A folding air muscle straightens a joint of an inflatable arm. Its cloth cover starts with a wall that lies against a flat face of the link. Design this wall.

- Datum: the hinge's middle; first number away from the hinge, second along it.
- The next panel joins it along a half oval that reaches 86 mm from the hinge and about 53 mm to each side. Seams there need 7 mm.
- The wall is also sewn to the link along the whole hinge, at up to an estimated 18 N/mm.
- The film bladder has a neck 32 mm wide that starts at (82, 18) and runs out at 28°. It ends in a half round centred on the air port, 22 mm along.
- The port leaves on the side away from this wall, through a patch sewn round the neck.
- Pressure is 3.5 bar.
- Ten a year, two an arm.

The wall lies on a flat face, so it is one flat piece without folds or darts. Sailcloth of 0.4 mm bears 120 N/mm against the 18 along the hinge, and stays thin in a muscle that has to fold flat.

Its outline is the half oval of the outer seam with a 7 mm lip outside it. That makes it 93 mm from the hinge and about 120 mm along it. The straight edge starts 1 mm from the hinge line and gives the seam there its full length.

The ear backs the bladder's neck, which would otherwise swell out bare. It is 32 + 2 × 7 = 46 mm wide, and runs 22 + 16 + 7 = 45 mm out, so there is a lip all round for the patch. Its two outer corners are cut off, because the neck's end is round. The port leaves on the other side, so the wall has no hole.

The part in build123d (millimetres):

```python
"""Shoulder ear wall.

x runs away from the hinge and z along it. The plane y = 0 is the middle of the bladder's first cell:
the cloth lies from y = -0.65 to -0.25, and the port leaves toward +y.
"""

import math
from itertools import pairwise
from typing import NamedTuple
from build123d import *

MUSCLE_CLOTH = 0.4  # 120 N/mm, of which a muscle takes 30
LEAF = 0.25
FOLD, TIGHT_FOLD = 1, 0.5  # inside radius of a fold, and of a seam allowance
LIP = 7


class Bellows(NamedTuple):
    """The crescents of an extensor, which are sewn in pairs along their inner edges, and pair to pair along their outer ones."""

    reach: float  # of the outer seam, from the hinge
    half: float  # half its length along the hinge
    window: tuple  # the same two of the inner edge
    pitch: float


SHOULDER_BELLOWS = Bellows(86, 52, (48, 32), 7.1)
CRESCENT_SLOPE = (5, 4)  # a pair's crescents part this far inside their outer seams, in the middle and at the ends
CRESCENT_STEPS = range(-80, 81, 20)
EAR_AT, EAR_ANGLE, EAR_LENGTH, EAR_WIDTH = (82, 18), 28, 22, 32  # the first cell runs out through the outer seam, square to it, with free film all round its port
EAR_SETBACK = 3


def polar(angle, radius=1):
    return Vector(radius, 0, 0).rotate(Axis.Z, angle)


class Facet(NamedTuple):
    """A flat of a folded panel, on the middle of its cloth."""

    crease: tuple  # start and end of the fold that it hangs on, if any
    rim: list  # anticlockwise from that start to that end: corners, and the facets that hang on this one
    radius: float = TIGHT_FOLD
    holes: tuple = ()  # centre and diameter


def facing(facet):
    corners = [*facet.crease[::-1], *(point for item in facet.rim for point in (item.crease if isinstance(item, Facet) else [item]))]
    return sum((p.cross(q) for p, q in pairwise(corners + corners[:1])), Vector()).normalized()


def fold(facet, flap, thickness):
    """The angle by which a flap turns up from a facet, and the lengths that the rounded fold takes from each."""
    along, up = (flap.crease[1] - flap.crease[0]).normalized(), facing(facet)
    out, onward = along.cross(up), along.cross(facing(flap))
    angle = math.atan2(onward.dot(up), onward.dot(out))
    setback = (flap.radius + thickness / 2) * math.tan(abs(angle) / 2)
    return math.degrees(angle), out * setback, onward * setback


def flats_and_folds(facet, thickness, setback=Vector()):
    up, outline = facing(facet), [point + setback for point in facet.crease[::-1]]
    half = up * (thickness / 2)
    for item in facet.rim:
        if isinstance(item, Facet):
            angle, before, after = fold(facet, item, thickness)
            p, q = (point - before for point in item.crease)
            axis = Axis(p + up * math.copysign(item.radius + thickness / 2, angle), (p - q) * angle)
            yield Solid.revolve(Face(Wire.make_polygon([p - half, q - half, q + half, p + half])), abs(angle), axis)
            yield from flats_and_folds(item, thickness, after)
            outline += [p, q]
        else:
            outline.append(item)
    holes = [Wire.make_circle(diameter / 2, Plane(centre - half, z_dir=up)) for centre, diameter in facet.holes]
    yield Solid.extrude(Face(Wire.make_polygon([point - half for point in outline]), holes), up * thickness)


BETWEEN = LEAF + MUSCLE_CLOTH / 2  # from the middle of a flap to the middle of its cloth


def spine(bellows):
    """Where the outer and the inner allowance of a crescent meet."""
    half = math.radians(bellows.pitch / 2)
    return Vector((BETWEEN * math.cos(half) + MUSCLE_CLOTH / 2) / math.sin(half), BETWEEN)


def crescent_line(bellows, inner=False, margin=0):
    """The corners of a crescent's outer seam, or of the crease inside it. Matching sides of the two meet on the spine, so the cloth between them is flat."""
    start, way = spine(bellows), polar(inner * bellows.pitch / 2)
    reach, half = (size + margin - slope * inner for size, slope in zip((bellows.reach - start.X, bellows.half), CRESCENT_SLOPE))
    turns = [math.asin(min(half / bellows.half, 1) * math.sin(math.radians(angle))) for angle in CRESCENT_STEPS]
    corners = [(way * (reach * math.cos((a + b) / 2)) + Vector(0, 0, half * math.sin((a + b) / 2))) / math.cos((b - a) / 2) for a, b in pairwise(turns)]
    pole = Vector(0, 0, half / math.sin(turns[-1]))
    return [start + corner for corner in (-pole, *corners, pole)]


def on_ear(length, aside=0, height=0):
    """A point on the ear of the first flap."""
    flat = Vector(EAR_AT) + polar(EAR_ANGLE, length) + polar(EAR_ANGLE + 90, aside)
    return Vector(flat.X, height, flat.Y)


def extensor_wall(bellows, ear):
    """The first wall has the ear. Beyond its seam along the hinge, a wall only bears on the link's flat face."""
    level, half = -BETWEEN if ear else BETWEEN, EAR_WIDTH / 2 + LIP
    edge = [Vector(point.X, level, point.Z) for point in crescent_line(bellows, margin=LIP)]
    if ear:
        below, above = ([point for point in edge if (point - on_ear(0)).dot(on_ear(0, side) - on_ear(0)) > half] for side in (-1, 1))
        corners = [(LIP / 2 - EAR_SETBACK, half), (EAR_LENGTH + half - LIP, half), (EAR_LENGTH + half, half - LIP)]
        edge = [*below, *(on_ear(length, side * aside, level) for side in (-1, 1) for length, aside in corners[::-side]), *above]
    return Facet((), [Vector(FOLD, level, edge[0].Z), *edge, Vector(FOLD, level, edge[-1].Z)])


facet = extensor_wall(SHOULDER_BELLOWS, ear=True)
thickness = MUSCLE_CLOTH

with BuildPart() as piece:
    add(list(flats_and_folds(facet, thickness)))

result = piece.part
```
